Near the tip of a robot's arm, a vacuum hose and a tool cable come out through the side wall. This part closes the opening and holds their two connectors.
- The wall is flat and 40 mm high. Its window is 76 × 22 mm, centred 18 mm above the arm's lower edge, with M4 threads 47 mm either side of its middle.
- Connectors: a bulkhead hose fitting with M14 × 1 thread and a cable socket with M10 × 1. Each is held by a nut from behind, 17 and 13 mm across flats.
- The arm goes between press dies, so nothing may reach past its upper or lower edge.
- Fitters plug the lines in from behind first and close the opening afterwards.
- Hoses get tugged when grippers are changed.
- 300 a year; oil mist.

Since the lines are connected before the opening is closed, both connectors and their nuts have to pass through the window together. The M14 nut measures 19.6 mm over its corners, and the window is 22 high. The connectors sit on the centre line, 15 mm either side of the middle, which leaves about 13 mm between their nuts for a spanner.

A flat plate of 110 × 34 mm overlaps the window by 6 mm above and below, and stays inside the wall's 40 mm. The holes are 0.3 mm larger than the threads, and the two screw holes are 4.5 mm.

It is laser-cut from 3 mm 5052 sheet, with 3 mm corners. Nothing needs bending or threading, because the nuts clamp the connectors and the wall has the screw threads. Tumbling takes off the edges, and 5052 needs no coating against oil mist.

CAD program (FreeCAD, mm):

```python
"""Outlet plate. Its inner face is y = 0."""

import FreeCAD as App
import Part
from FreeCAD import Vector

FAR = Vector(0, 1, 0)
CLEAR = {3: 3.4, 4: 4.5, 5: 5.5, 6: 6.6, 8: 9, 10: 11}
AIR_D = 14
TOOL_D = 10
HOLE_PLAY = 0.3
OUTLET_PLATE = (110, 34, 3)
OUTLETS, OUTLET_SCREW_X = {"vacuum": (15, AIR_D), "tool": (-15, TOOL_D)}, (-47, 47)  # from its middle, and thread


def drilled(shape, points, way, d, depth):
    return shape.cut([Part.makeCylinder(d / 2, depth, p - way * depth, way) for p in points])


long, high, t = OUTLET_PLATE
plate = Part.makeBox(long, t, high, Vector(-long / 2, 0, -high / 2))
plate = plate.makeFillet(3, [e for e in plate.Edges if e.BoundBox.YLength > t / 2])
for x, m in OUTLETS.values():
    plate = drilled(plate, [Vector(x, t, 0)], FAR, m + HOLE_PLAY, t)
plate = drilled(plate, [Vector(x, t, 0) for x in OUTLET_SCREW_X], FAR, CLEAR[4], t)

result = plate
Part.show(result)
```
